When the user lets go of a drill press handle, this spring must raise the quill with its chuck and guard, about 3 kg, through a pinion of 10.5 mm pitch radius. It sits in a round cap, 49.6 mm across inside and 18.8 mm deep, around a 12 mm shaft. The shaft is slit across its middle, 0.75 mm wide. The cap's wall has a slot 1.55 mm wide that reaches 15.8 mm in from the open rim. The shaft turns 327° over the full stroke, and the cap can be turned to wind the spring before it is locked, at one of three notches a quarter turn apart. The pull may at most double over the stroke. The yearly need is 5,000.

Three kilograms on a 10.5 mm radius is 0.31 N m, and friction comes on top. I aim for about 0.55 N m at rest. A pull that at most doubles needs a long, soft strip with plenty of preload, so this is a flat spiral.

The strip is 0.7 mm thick, to enter the shaft's slit, and 12 mm wide. Seventeen half turns between radii of about 11 and 21 mm give 865 mm of length. The rate is 206,000 × 0.343 / 865 = 82 N mm per radian. Wound on by 390°, the spring gives 0.56 N m at rest and 1.0 N m at full stroke. The highest bending stress is 1,020 / 0.98 = 1,040 MPa, which calls for hardened spring strip.

It is coiled from the inside outward. A straight tongue fills the shaft's slit, and the outer end turns back in a hook through the cap's slot. Both ends slide in lengthwise and need no rivet.

The model, in build123d:

```python
"""Return spring. A spiral of half turns between a tongue in the shaft's slot and a hook through the cap.

Drawn as it sits at rest in the locked cap, wound on by 390 degrees. It is coiled with that much less: 7.4 turns instead of 8.5.
"""

import math
from build123d import *

STRIP_T = 0.7
STRIP_W = 12
STRIP_BEND_R = 3.6
TONGUE_END = -5
HOOK_L = 2
COIL_R = 11
COIL_STEP = 0.65
COIL_HALVES = 17
COIL_START = math.degrees(math.asin(STRIP_BEND_R / (COIL_R - STRIP_BEND_R)))
UP = (0, 0, 1)


def about(middle, size):
    return middle - size / 2, middle + size / 2


bend = (COIL_R - STRIP_BEND_R) * math.cos(math.radians(COIL_START))
with BuildPart() as spring:
    with BuildSketch():
        with BuildLine():
            ends = []
            for out in about(0, STRIP_T):
                tongue = Line((TONGUE_END, -out), (bend, -out))
                turn = JernArc(tongue @ 1, tongue % 1, STRIP_BEND_R + out, 90 + COIL_START)
                for k in range(COIL_HALVES):
                    turn = JernArc(turn @ 1, turn % 1, COIL_R + k * COIL_STEP + out, 180 if k else 180 - COIL_START)
                hook = JernArc(turn @ 1, turn % 1, STRIP_BEND_R - out, -180)
                ends.append((tongue @ 0, Line(hook @ 1, hook @ 1 + (hook % 1) * HOOK_L) @ 1))
            for pair in zip(*ends):
                Line(*pair)
        make_face()
    extrude(amount=STRIP_W, dir=UP)

result = spring.part
```
